The far end of an air duct in an extruded PVC housing has to be closed for good. The duct carries clean dry air at up to 5 bar, at 0 to 40 °C.

From the housing's end face inward, the duct has a reamed seat 11.5 mm in diameter and 13 mm deep. Its mouth is countersunk to 12.5 mm. Outward, the inner wall of a screwed-on end cap stands 7 mm from that face. There is free room about 15 mm across in between.

The air pushes the part outward with 0.5 x π/4 x 11.5² = 52 N. If its joint ever lets go, the part must not come out of the seat. 3,000 a year.

PVC in PVC can be solvent-cemented, and both grow alike with heat, so I mould this in PVC and cement it in.

The spigot is 11.4 mm in diameter at its root and 12 mm long. The 52 N spread over π x 11.4 x 12 = 430 mm² of cement is only 0.12 MPa. A shoulder over 13 mm across rests on the housing's end and sets the depth.

Outside the housing the head runs on for 6.8 mm and stops 0.2 mm from the cap. If the cement fails, the cap catches the rim and nearly the whole spigot stays in its seat.

The part is a cup, open toward the cap and closed by a 2 mm floor at the duct end. This avoids a thick solid core that would sink as it cools. The spigot's wall is about 1.6 to 1.9 mm, and both inside and outside taper so it leaves the mould.

The part in FreeCAD (millimetres):

```python
"""Blind plug. A cup whose rim the blind cap catches if the cement lets go.

z runs from the rim toward the duct; the housing's end face is at z = PLUG_HEAD = 6.8.
"""

import FreeCAD as App
import Part
from FreeCAD import Vector

WALL = 2
PLAY = 0.2
CAP_DEPTH = 9
PLUG_SEAT = 11.5
PLUG_D, PLUG_L, PLUG_HEAD = PLUG_SEAT - 0.1, 12, CAP_DEPTH - WALL - PLAY

r, tip = PLUG_D / 2, PLUG_HEAD + PLUG_L
half = [(r - 1.4, 0), (r + 1.2, 0), (r + 1, PLUG_HEAD), (r, PLUG_HEAD), (r - 0.11, tip - 0.5), (r - 0.6, tip), (0, tip),
        (0, tip - WALL), (r - WALL, tip - WALL)]
profile = Part.Face(Part.makePolygon([Vector(x, 0, z) for x, z in half + half[:1]]))
plug = profile.revolve(Vector(0, 0, 0), Vector(0, 0, 1), 360)

# the corner between the cup's wall and its floor
corner = [e for e in plug.Edges
          if isinstance(e.Curve, Part.Circle) and abs(e.CenterOfMass.z - (tip - WALL)) < 1e-4]
plug = plug.makeFillet(1, corner)

result = plug
Part.show(result)
```
